This gear turns the small hypoid pinion that drives the tool flange. It sits on the pinion's plain 8 mm ground shaft, which has no keyway, between two angular contact bearings of 8 x 19 mm.

Measure from the face on which it rests, a 0.3 mm shim of 14 mm outside diameter on the first bearing. The second bearing's inner ring must land at 7.4 mm, as the gear is part of the stack that preloads the pair. The mating gear has 42 teeth, module 1, 20°, with its axis 39 mm away and its teeth between 0.7 and 6.7 mm. The room is a 39 mm bore. Peak torque is 1 N m, reversing, at up to 1570 rpm in grease. 600 a year.

With 39 mm between the axes and 42 teeth opposite, mine has 2 × 39 − 42 = 36. That makes it 38 mm across the tips, 0.5 mm clear of the bore all round.

The gear is also a spacer between the bearings, so both ends carry a boss 11 mm across and 0.7 mm high. The boss on the open side meets only the second bearing's inner ring, and the two keep the toothed disc off the outer rings, which stand still. The total is 7.4 mm, with a 6 mm toothed face.

Without a keyway, a press fit carries the torque. The bore is ground to 7.98 mm, 0.02 mm tight. That gives roughly 250 MPa of contact pressure and, at a friction of 0.12, some 18 N m over the toothed part, far above the 1 N m needed. I hob it in 16MnCr5, case harden it, and grind the bore last so that it runs true.

The model, in build123d:

```python
"""Wrist gear."""

import math
from collections import namedtuple
from build123d import *

CENTRE = (0, 0)
BASE = Location()
DRAFT = 1.5
STOCK = 3
LEAD_IN = 0.5
GROUND_PRESS = 0.02
PITCH = {3: 0.5, 4: 0.7, 5: 0.8, 6: 1, 8: 1.25, 10: 1.5, 12: 1.75}
TAP_DRILL = {3: 2.5, 4: 3.3, 5: 4.2, 6: 5, 8: 6.8, 10: 8.5, 12: 10.2}
CLEAR = {3: 3.4, 4: 4.5, 5: 5.5, 6: 6.6, 8: 9, 10: 11, 12: 13.5}
SUNK = {clear: size for size, clear in CLEAR.items()}  # ISO 10642 heads are 2.24 d across
DRILL_POINT = 0.3  # height of a 118 degree point, in diameters
Flat = namedtuple("Flat", "name way level low high")
Seat = namedtuple("Seat", "name way level at d depth fit cored", defaults=(False, 0))
Slot = namedtuple("Slot", "name way level start end d depth")
Turned = namedtuple("Turned", "outside inside chamfer", defaults=((), LEAD_IN))  # steps (diameter, length), from z = 0 upward


def polar(radius, angle, centre=CENTRE):
    return (centre[0] + radius * math.cos(math.radians(angle)), centre[1] + radius * math.sin(math.radians(angle)))


WRIST_MODULE = 1
HYPOID_TEETH = 36
WRIST_GEAR_FACE = 6
SHIM = 0.3
GEAR_BOSS = 1 - SHIM
HYPOID_GEAR = Turned([(11, GEAR_BOSS), (WRIST_MODULE * (HYPOID_TEETH + 2), WRIST_GEAR_FACE), (11, GEAR_BOSS)], [(8 - GROUND_PRESS, WRIST_GEAR_FACE + 2 * GEAR_BOSS)], 0.3)
PLANES = {"x": Plane.YZ, "y": Plane.XZ, "z": Plane.XY}
WAYS = {"+x": (1, 0, 0), "-x": (-1, 0, 0), "+y": (0, 1, 0), "-y": (0, -1, 0), "+z": (0, 0, 1), "-z": (0, 0, -1)}


def point(axis, level, at):
    return {"x": (level, *at), "y": (at[0], level, at[1]), "z": (*at, level)}[axis]


def facing(way, level, at=CENTRE, spin=0):
    """A place on a face, with its z along the way that the face looks."""
    return Plane(point(way[1], level, at), x_dir=PLANES[way[1]].x_dir, z_dir=WAYS[way]).location * Rot(0, 0, spin)


def chain(bends):
    """The sketch inside arcs (start, middle, end) and the lines between them."""
    with BuildSketch() as sketch:
        with BuildLine():
            for (start, middle, end), following in zip(bends, bends[1:] + bends[:1]):
                if math.dist(start, end) > 1e-6:
                    ThreePointArc(start, middle, end)
                if math.dist(end, following[0]) > 1e-6:
                    Line(end, following[0])
        make_face()
    return sketch.sketch


def outline(corners, inset=0):
    """A polygon of corners (u, v) or (u, v, radius); inset moves the sides of an anticlockwise one inward."""
    bends = []
    for before, corner, after in zip(corners[-1:] + corners[:-1], corners, corners[1:] + corners[:1]):
        here = Vector(corner[:2])
        back, on = (Vector(before[:2]) - here).normalized(), (Vector(after[:2]) - here).normalized()
        half, split, turn = math.radians(back.get_angle(on)) / 2, (back + on).normalized(), math.copysign(1, on.cross(back).Z)
        here += split * turn * inset / math.sin(half)
        radius = max(corner[2] - turn * inset, 3 if inset else 0) if len(corner) > 2 else 0
        spots = here + back * radius / math.tan(half), here + split * radius * (1 / math.sin(half) - 1), here + on * radius / math.tan(half)
        bends.append(tuple((p.X, p.Y) for p in spots))
    return chain(bends)


def wrapped(circles, inset=0):
    """The outline that a belt takes anticlockwise round circles (u, v, radius); it passes behind those of negative radius."""
    circles = [(u, v, r - inset) for u, v, r in circles]
    runs = [math.degrees(math.atan2(b[1] - a[1], b[0] - a[0]) + math.asin((a[2] - b[2]) / math.dist(a[:2], b[:2])))
            for a, b in zip(circles, circles[1:] + circles[:1])]
    bends = []
    for (u, v, r), arrive, leave in zip(circles, runs[-1:] + runs[:-1], runs):
        sweep = (leave - arrive) % 360 - (360 if r < 0 else 0)
        bends.append(tuple(polar(r, arrive + sweep * share - 90, (u, v)) for share in (0, 0.5, 1)))
    return chain(bends)


def slab(axis, sketch, start, end, edge=0, draft=DRAFT):
    """A sketch extruded along an axis; it narrows toward the end by the draft, and the end's edge is rounded."""
    with BuildPart() as body:
        face = sketch.face()
        extrude(face if face.normal_at().Z > 0 else -face, abs(end - start), taper=draft)
        if edge:
            fillet(body.faces().sort_by(Axis.Z)[-1].edges(), edge)
    sign = -1 if axis == "y" else 1
    solid = body.part if sign * (end - start) > 0 else body.part.mirror(Plane.XY)
    return PLANES[axis].offset(sign * start).location * solid


def spun(axis, profile, at=CENTRE):
    """A profile of corners (radius, level) or (radius, level, corner radius) revolved about an axis."""
    with BuildPart() as body:
        revolve(Plane.XZ * outline(profile), Axis.Z)
    return facing("+" + axis, 0, at) * body.part


def drill_depth(hole):
    """How deep the drill's full diameter goes."""
    return hole.depth + 2 * PITCH[hole.d] if hole.kind == "tap" else hole.depth


def tap_drill(hole):
    return hole.d - hole.fine if hole.fine else TAP_DRILL[hole.d]


def machine(features):
    """Cuts a table of machined features from the part that is being built."""
    for f in features:
        sign = sum(WAYS[f.way])
        if isinstance(f, Flat):
            corners = [f.low, (f.high[0], f.low[1]), f.high, (f.low[0], f.high[1])]
            add(slab(f.way[1], outline(corners), f.level, f.level + sign * (STOCK + 1), draft=0), mode=Mode.SUBTRACT)
        elif isinstance(f, Slot):
            add(slab(f.way[1], wrapped([(*f.start, f.d / 2), (*f.end, f.d / 2)]), f.level - sign * f.depth, f.level, draft=0), mode=Mode.SUBTRACT)
        else:
            r = f.d / 2
            if isinstance(f, Seat):
                wall = [(r + LEAD_IN, 0), (r, -LEAD_IN)] if f.fit else [(r, 0)]
                profile, places = [(0, 0), *wall, (r, -f.depth), (0, -f.depth)], [facing(f.way, f.level, f.at)]
            else:
                core, deep = tap_drill(f) / 2 if f.kind == "tap" else r, drill_depth(f)
                below = [(core, -f.depth), (core, -deep)] if f.kind == "tap" else []
                mouth = [(1.12 * SUNK[f.d], 0), (r, r - 1.12 * SUNK[f.d])] if f.kind == "sunk" else [(r, 0)]
                profile = [(0, 0), *mouth, (r, -f.depth), *below, (0, -deep - (0 if f.kind == "flat" else 2 * core * DRILL_POINT))]
                places = [(f.frame or BASE) * facing(f.way, f.level, at) for at in f.points]
            cutter = spun("z", profile)
            with Locations(*places):
                add(cutter, mode=Mode.SUBTRACT)


def steps_profile(steps, chamfer, bore=False):
    """The corners (radius, z) along turned steps, with every outer corner chamfered."""
    corners, z, way = [], 0, -1 if bore else 1
    for k, (d, length) in enumerate(steps):
        r = d / 2
        for other, end, inward in ((k - 1, z, 1), (k + 1, z + length, -1)):
            step = way * (r - steps[other][0] / 2) if 0 <= other < len(steps) else chamfer
            cut = min(chamfer, step) if step > 0 and d else 0
            corners += [(r - way * cut, end), (r, end + inward * cut)][::inward] if cut else [(r, end)]
        z += length
    return [p for p, before in zip(corners, [None] + corners) if p != before]


def length_of(turned):
    return sum(length for _, length in turned.outside)


def lathe(turned):
    """Revolves turned steps into the part that is being built."""
    bore = steps_profile(turned.inside or [(0, length_of(turned))], turned.chamfer, bore=True)
    corners = steps_profile(turned.outside, turned.chamfer) + bore[::-1]
    revolve(Plane.XZ * outline(corners), Axis.Z)


BACKLASH = 0.05  # taken off the teeth of each gear


def cut_teeth(module, teeth, face, start=0):
    """Cuts involute gaps of 20 degrees into the blank that is being built; a tooth stands on +x."""
    pitch, pressure = module * teeth / 2, math.radians(20)
    base, root, tip = pitch * math.cos(pressure), pitch - 1.25 * module, pitch + 1.1 * module
    involute = lambda r: math.tan(math.acos(base / r)) - math.acos(base / r)
    gap = lambda r: math.degrees((math.pi / 2 + BACKLASH / module) / teeth - involute(pitch) + involute(max(r, base)))
    foot = root + 0.3 * module
    radii = [foot + (tip - foot) * share for share in (0, 0.5, 1)]
    with BuildSketch() as space:
        with BuildLine():
            for side in (-1, 1):
                ThreePointArc(*[polar(r, side * gap(r)) for r in radii])
            ThreePointArc(polar(foot, -gap(foot)), (root, 0), polar(foot, gap(foot)))
            Line(polar(tip, -gap(tip)), polar(tip, gap(tip)))
        make_face()
    cutter = slab("z", space.sketch, start, start + face, draft=0)
    with PolarLocations(0, teeth, 180 / teeth):
        add(cutter, mode=Mode.SUBTRACT)


turned = HYPOID_GEAR
cuts = ()
teeth = (WRIST_MODULE, HYPOID_TEETH, WRIST_GEAR_FACE, GEAR_BOSS)

with BuildPart() as piece:
    lathe(turned)
    if teeth:
        cut_teeth(*teeth)
    machine(cuts)

result = piece.part
```
